In a lathe headstock, a hand lever changes the speed range by moving a gear cluster 52 mm to the left along its shaft, and this part carries the push from lever to cluster. Measured from a 15.95 mm guide rail, level with the middle of the cluster's groove, the cluster's axis lies 225 mm back and 38 up; the groove is 12 mm wide and 56 across its floor, between a 72 mm collar on the left and a 115 mm gear on the right, and turns at up to 2,730 rpm in oil splash. The lever's 12 mm pin points rearward 36 mm to the right, free from 30 to 63 mm back, moves between 43 and 49 mm up and pushes with 70 N; the housing leaves 47 mm in front of the rail, 50 below and 66 to the right. Once the cluster has moved left, the ends of the feed shafts, 79 mm behind the rail, stand 4 mm to the left of its groove's middle. 300 forks are needed a year.

The push enters 47 mm behind the rail and leaves about 225 mm behind it, so the fork tries to cock on the rail. Its bore is therefore 56 mm long, and the forces at the bore's ends stay near 70 N x 178 / 56 = 220 N.

It is sand-cast in iron, which gives hub, arm and jaw in one piece and runs on steel in oil. The hub has one degree of draft, and the working faces are milled.

- **Jaw:** 11.8 mm thick, so it has 0.2 mm of play in the groove and does not rub hard while the gears turn. Its 56.5 mm mouth is open to the rear, so the cluster can be put in from that side.
- **Arm:** 7.9 mm thick and within the groove's width, because the 115 mm gear turns right beside it. Bending is 70 N x 162 mm / 300 mm³ = 38 N/mm². From 160 mm behind the rail up to the jaw, its right face is milled 1 mm back from the jaw's; if it were flush, the gear's teeth would rub on it whenever the jaw bears to the right. The arm is 6.9 mm thick there, and bending is 70 N x 65 mm / 259 mm³ = 18 N/mm², less than at the hub.
- **Pin slot:** 12.2 mm wide and open at the top, as the pin rises and falls while it swings.

The part in build123d (millimetres):

```python
"""Range fork."""

from build123d import *

RIGHT = (1, 0, 0)
REAR = (0, 1, 0)
UP = (0, 0, 1)
ADD, CUT = Mode.ADD, Mode.SUBTRACT


def about(middle, size):
    return middle - size / 2, middle + size / 2


def around(centre, spots):
    return [(centre[0] + u, centre[1] + v) for u, v in spots]


def mid(span):
    return sum(span) / 2


def size(span):
    return span[1] - span[0]


END_PLAY = 0.2
ROD_Y = -195
LEAD_AXIS = (ROD_Y, 767.5)
HEAD_Y = (-240, 300)
LAY_AXIS = (50, 968)
RAIL_AXIS = (-175, 930)
RANGE_SHIFT = 52
FORK_X = (438, 450)
BOX_Y = (-350, -125)
APRON_Y = (-330, -156)
LEVERS = {"range lever": (454, HEAD_Y[0], 1043, 6, 1), "reverse lever": (241, HEAD_Y[0], 970, -8, 1), "coarse lever": (354, HEAD_Y[0], 970, -8, 1),
          "double lever": (184, BOX_Y[0], 812, 43, 1), "fourfold lever": (291, BOX_Y[0], 812, -22, -1), "leadscrew lever": (415, BOX_Y[0], 812, -22, 1),
          "half nut lever": (1561, APRON_Y[0], LEAD_AXIS[1], -74, 1), "clutch lever": (1391, APRON_Y[0], 697, -65, 1)}
LEVER_X = {name: lever[0] for name, lever in LEVERS.items()}


def plane(axis, at):
    return {"x": Plane.YZ.offset(at), "y": Plane.XZ.offset(-at), "z": Plane.XY.offset(at)}[axis]


def outline(points):
    """A polygon; a third number rounds that corner."""
    with BuildSketch() as sketch:
        Polygon(*[p[:2] for p in points], align=None)
        for u, v, radius in (p for p in points if len(p) == 3):
            fillet(sketch.vertices().sort_by_distance((u, v, 0))[0], radius)
    return sketch.sketch


def push(sketch, axis, span, mode=ADD):
    extrude(plane(axis, min(span)) * sketch, amount=abs(size(span)), dir={"x": RIGHT, "y": REAR, "z": UP}[axis], mode=mode)


def prism(axis, span, points, mode=ADD):
    push(outline(points), axis, span, mode)


def tapered(axis, span, points):
    """A cast prism with one degree of draft from span[0]."""
    face, way = (plane(axis, span[0]) * outline(points)).face(), Vector({"x": RIGHT, "y": REAR, "z": UP}[axis]) * size(span)
    extrude(face if face.normal_at().dot(way) > 0 else -face, amount=way.length, taper=1)


def pad(axis, span, us, vs, radius=0, mode=ADD):
    prism(axis, span, corners(us, vs, radius), mode)


def corners(us, vs, radius=0):
    return [(u, v, radius) if radius else (u, v) for u, v in ((us[0], vs[0]), (us[1], vs[0]), (us[1], vs[1]), (us[0], vs[1]))]


def block(xs, ys, zs, mode=ADD):
    pad("z", zs, xs, ys, mode=mode)


def boss(axis, span, spots, d, mode=ADD):
    with BuildSketch() as sketch:
        with Locations(*spots):
            Circle(d / 2)
    push(sketch.sketch, axis, span, mode)


def drill(axis, span, spots, d):
    boss(axis, span, spots, d, CUT)


AXIS = [(0, 0)]
FORK_REACH = (LAY_AXIS[0] - RAIL_AXIS[0], LAY_AXIS[1] - RAIL_AXIS[1])
FORK_JAW, FORK_SLOT = about(0, size(FORK_X) - END_PLAY), LEVER_X["range lever"] + RANGE_SHIFT / 2 - mid(FORK_X)
FORK_WEB = [(40, 38), *around(FORK_REACH, [(-30, -6), (-20, 28)]), (40, 66)]
FORK_HUB = [(-16, -16, 10), (63, -16, 10), (63, 66), (31, 66), (31, 16, 5), (-16, 16, 10)]

(y, z), jaw, slot = FORK_REACH, FORK_JAW, FORK_SLOT
with BuildPart() as fork:
    prism("x", (-2, jaw[1]), FORK_WEB)
    block((jaw[1] - 1, jaw[1]), (160, y), (30, 70), CUT)  # keeps the arm off the gear's teeth
    boss("x", jaw, [(y, z)], 76)
    tapered("x", (-2, slot + 18), FORK_HUB)
    pad("x", jaw, (y - 28.25, y + 80), about(z, 56.5), 28, CUT)
    block(jaw, (y + 10, y + 40), about(z, 80), CUT)
    block(about(slot, 12 + END_PLAY), (30, 64), (34, 67), CUT)
    drill("x", (-10, 70), AXIS, 16)

result = fork.part
```
